Below a drone's frame plate this part holds a sliding battery tray and passes on the payload's pull, about 20 kg together and up to 6 g in a landing; 100 are made a year. From the top face of two payload bars, which run across at 50 mm fore and aft of the centre with 4.5 mm holes for this part's M4 studs 0, 50 and 88 mm out, the plate's underside is 114.4 mm up, with M4 holes 65 mm fore and aft and 109.5 mm to each side, and two M3 holes 157.5 mm aft and 63 mm out. The tray is 194.4 mm wide, enters from the front on 3 mm strips, and is held 88 mm out by M4 screws 155 mm forward and by 6 mm pins 140 mm aft, 21.2 mm up; a connector and a switch need a wall 165 mm aft, with M3 studs 31 mm out and 21.9 mm up for the connector, and 38 mm out and 70.9 mm up for the switch. The belly leaves 348 x 248 mm.

I cut and fold this from one 1.21 mm sheet of 5052-H32, which takes the tight bends without cracking and needs no tooling.

The floor and two sides form a channel 198 mm wide inside, 1.8 mm clear of the tray on each side. Each side is a low band with two hangers that narrow from 120 mm at the band to 40 mm at the top. Their triangular shape braces the cradle fore and aft with little metal, and their feet turn outward under the plate's M4 holes. The rear wall braces it sideways, carries the connector and the switch on studs, and ends in a flange for the two M3 screws.

At 140 mm aft the side bands turn inward as small wings. Their 6.6 mm holes take the tray's pins with 0.3 mm of play all round. Windows lighten the floor between the stud rows.

CAD program (CadQuery, mm):

```python
"""Cradle. From its underside."""

import math
import cadquery as cq

ARM_ANGLES = (30, 90, 150, 210, 270, 330)
CLEAR = {2.5: 2.9, 3: 3.4, 4: 4.5}
LOWER_WALL = 1.3
BELLY_Z = 407
BELLY_L = 350
BELLY_W = 250
PLATE_T = 1.52
FLOOR_Z = 529
UNDER_FLOOR = FLOOR_Z - PLATE_T
BULKHEAD_AT = (112, 168)
BULKHEAD_SCREW = 24
SHEET_T, SHEET_BEND = 1.21, 1.5  # cradle and tray
BAR_T = 4.76
BAR_STUD_Y = 88
CRADLE_Z, CRADLE_IN = BELLY_Z + LOWER_WALL + BAR_T, 99
CRADLE_FRONT, CRADLE_REAR, CRADLE_BAND, CRADLE_LIP = -169, 131, 20, 10
HANGER_X, HANGER_W, HANGER_FOOT, HANGER_BAR, FOOT_Y, FOOT_SCREW_Y = 65, 40, 120, 14, 117, 109.5
BACK_X, BACK_LOW_W, BACK_TOP_W, BACK_FLANGE = 165, 90, 144, 16  # the cradle's back wall braces it sideways
CRADLE_WINDOWS = [(-106, 0, 88, 152), (0, 0, 76, 152), (86, 0, 48, 152), (139, 0, 34, 54)]  # x, y, length, width
BACK_WINDOW = (48, 30)  # behind the main switch
KEEPER_X, KEEPER_Y, KEEPER_H, KEEPER_HOLE = 140, 78, 20, 6.6  # two wings of the cradle hold the tray's rear by its guide pins
GLIDE_Y = 88
GLIDE_T = 3
TRAY_Z = CRADLE_Z + SHEET_T + GLIDE_T
WING = (10, 40)
WING_STUD_Y = 88
WING_PITCH = 16
WING_MIDDLE = sum(WING) / 2
TRAY_SCREWS = [(-155, y) for y in (-GLIDE_Y, GLIDE_Y)]
DRAWER_Z = 435
DRAWER_EAR = 31
SWITCH_Z = 484
SWITCH_EAR = 38
PAYLOAD_SCREWS = [(x, y) for x in (-50, 50) for y in (-50, 50)]  # four M4 on a 100 square
LID_SCREWS = [(x, 0) for x in (-50, 50)]
POSTS = PAYLOAD_SCREWS + LID_SCREWS
BAR_STUDS = [(x, y) for x, _ in LID_SCREWS for y in (-BAR_STUD_Y, BAR_STUD_Y)]


def polar(radius, angle):
    return radius * math.cos(math.radians(angle)), radius * math.sin(math.radians(angle))


def turned_point(point, angle):
    c, s = polar(1, angle)
    return point[0] * c - point[1] * s, point[0] * s + point[1] * c


FRAME_SCREWS = [turned_point((r, y), a) for a in ARM_ANGLES for r in BULKHEAD_AT for y in (-BULKHEAD_SCREW, BULKHEAD_SCREW)]
FOOT_SCREWS = [(x, y) for x in (-HANGER_X, HANGER_X) for y in (-FOOT_SCREW_Y, FOOT_SCREW_Y)]
BACK_SCREWS = [(x, y) for x, y in FRAME_SCREWS if x > BACK_X - BACK_FLANGE]  # two of the frame plate's screws hold the cradle's back wall too


def bent_strip(workplane, points, thickness, radius):
    """The section of a bent sheet along the centre line through these points, with square bends."""
    setback = radius + thickness / 2

    def beside(point, run, along=0):
        """A point on the sheet's right face."""
        return (
            point[0] + run[0] * along + run[1] * thickness / 2,
            point[1] + run[1] * along - run[0] * thickness / 2,
        )

    def directions(path):
        return [((b[0] - a[0]) / math.dist(a, b), (b[1] - a[1]) / math.dist(a, b)) for a, b in zip(path, path[1:])]

    # up one face of the sheet and back down the other
    back_down = points[::-1]
    strip = workplane.moveTo(*beside(points[0], directions(back_down)[-1]))
    for path in (points, back_down):
        runs = directions(path)
        strip = strip.lineTo(*beside(path[0], runs[0]))
        for corner, run, turned in zip(path[1:], runs, runs[1:]):
            strip = strip.lineTo(*beside(corner, run, -setback))
            strip = strip.tangentArcPoint(beside(corner, turned, setback), relative=False)
        strip = strip.lineTo(*beside(path[-1], runs[-1]))
    return strip.close()


CRADLE_H, BEND_OUT = UNDER_FLOOR - CRADLE_Z, SHEET_BEND + SHEET_T
EAR_STUDS = [(side * y, z) for y, z in ((DRAWER_EAR, DRAWER_Z), (SWITCH_EAR, SWITCH_Z)) for side in (-1, 1)]  # on the back wall: y, z
WING_STUDS = [(y, WING_MIDDLE + way * WING_PITCH / 2) for way in (-1, 1) for y in (-WING_STUD_Y, WING_STUD_Y)]  # on the tray's ends: y, height over the tray's underside; its guide pins screw onto the lower two at the rear
KEEPER_AT = TRAY_Z + WING_STUDS[0][1] - CRADLE_Z


def cradle_side():
    """A side wall's outline, across the belly: a band with two splayed hangers, and the root of the rear wing."""
    neck = CRADLE_H - BEND_OUT - 2
    side = (
        cq.Workplane("XZ")
        .polyline([(CRADLE_FRONT, 0), (CRADLE_REAR, 0), (CRADLE_REAR, CRADLE_BAND), (-CRADLE_REAR, CRADLE_BAND), (CRADLE_FRONT, CRADLE_LIP)])
        .close()
        .extrude(BELLY_W, both=True)
    )
    hanger = [(way * x / 2, z) for way in (1, -1) for x, z in ((HANGER_FOOT, CRADLE_BAND), (HANGER_W, neck), (HANGER_W, CRADLE_H))[::way]]
    hole = [(way * (x / 2 - HANGER_BAR), z) for way in (1, -1) for x, z in ((HANGER_FOOT, CRADLE_BAND), (HANGER_W + 10, neck - 12))[::way]]
    for x in (-HANGER_X, HANGER_X):
        plane = cq.Workplane("XZ", origin=(x, 0, 0))
        side = side.union(plane.polyline(hanger).close().extrude(BELLY_W, both=True))
        side = side.cut(plane.polyline(hole).close().extrude(BELLY_W, both=True).edges("|Y").fillet(5))
    root = KEEPER_X - HANGER_X - HANGER_FOOT / 2 + HANGER_BAR
    return side.union(
        cq.Workplane("XZ")
        .center(KEEPER_X - SHEET_BEND - root / 2, KEEPER_AT)
        .rect(root, KEEPER_H)
        .extrude(BELLY_W, both=True)
    )


def cradle_back():
    """The back wall's outline, along the belly."""
    steps = ((BACK_LOW_W, 0), (BACK_LOW_W, SWITCH_Z - CRADLE_Z - 20), (BACK_TOP_W, CRADLE_H - BEND_OUT - 8), (BACK_TOP_W, CRADLE_H))
    studs = (
        cq.Workplane("YZ")
        .pushPoints([(y, z - CRADLE_Z) for y, z in EAR_STUDS])
        .circle(1.5)  # for M3 clinch studs
        .extrude(BELLY_L)
    )
    window = (
        cq.Workplane("YZ")
        .center(0, SWITCH_Z - CRADLE_Z)
        .rect(*BACK_WINDOW)
        .extrude(BELLY_L)
        .edges("|X")
        .fillet(8)
    )
    return (
        cq.Workplane("YZ")
        .polyline([(way * y / 2, z) for way in (1, -1) for y, z in steps[::way]])
        .close()
        .extrude(BELLY_L)
        .cut(studs)
        .cut(window)
    )


t, side, back = SHEET_T, CRADLE_IN + SHEET_T / 2, BACK_X + SHEET_T / 2

# floor, side walls and feet
channel = [(way * y, z) for way in (-1, 1) for y, z in ((side, t / 2), (side, CRADLE_H - t / 2), (FOOT_Y, CRADLE_H - t / 2))[::way]]
cradle = bent_strip(cq.Workplane("YZ"), channel, t, SHEET_BEND).extrude(BELLY_L, both=True).intersect(cradle_side())

# back wall
wall = [(CRADLE_REAR - 5, t / 2), (back, t / 2), (back, CRADLE_H - t / 2), (BACK_X - BACK_FLANGE, CRADLE_H - t / 2)]
cradle = cradle.union(
    bent_strip(cq.Workplane("XZ"), wall, t, SHEET_BEND).extrude(BELLY_W, both=True).intersect(cradle_back())
)

# rear wings
for way in (1, -1):
    wing = [(KEEPER_X - 4, way * side), (KEEPER_X + t / 2, way * side), (KEEPER_X + t / 2, way * KEEPER_Y)]
    cradle = cradle.union(
        bent_strip(cq.Workplane("XY", origin=(0, 0, KEEPER_AT)), wing, t, SHEET_BEND).extrude(KEEPER_H / 2, both=True)
    )
cradle = cradle.cut(
    cq.Workplane("YZ", origin=(KEEPER_X, 0, 0))
    .pushPoints([(y, KEEPER_AT) for y, _ in WING_STUDS[:2]])
    .circle(KEEPER_HOLE / 2)
    .extrude(t)
)

# openings in the floor
for x, y, length, width in CRADLE_WINDOWS:
    cradle = cradle.cut(cq.Workplane("XY").center(x, y).rect(length, width).extrude(t).edges("|Z").fillet(8))
floor = cq.Workplane("XY")
cradle = cradle.cut(floor.pushPoints(POSTS + BAR_STUDS).circle(2).extrude(t))  # for M4 clinch studs
cradle = cradle.cut(floor.pushPoints(TRAY_SCREWS).circle(2.7).extrude(t))  # for M4 clinch nuts

# holes in the top flanges
top = cq.Workplane("XY", origin=(0, 0, CRADLE_H))
cradle = cradle.cut(top.pushPoints(FOOT_SCREWS).circle(2.7).extrude(-t))  # for M4 clinch nuts
cradle = cradle.cut(top.pushPoints(BACK_SCREWS).circle(CLEAR[3] / 2).extrude(-t))

result = cradle
```
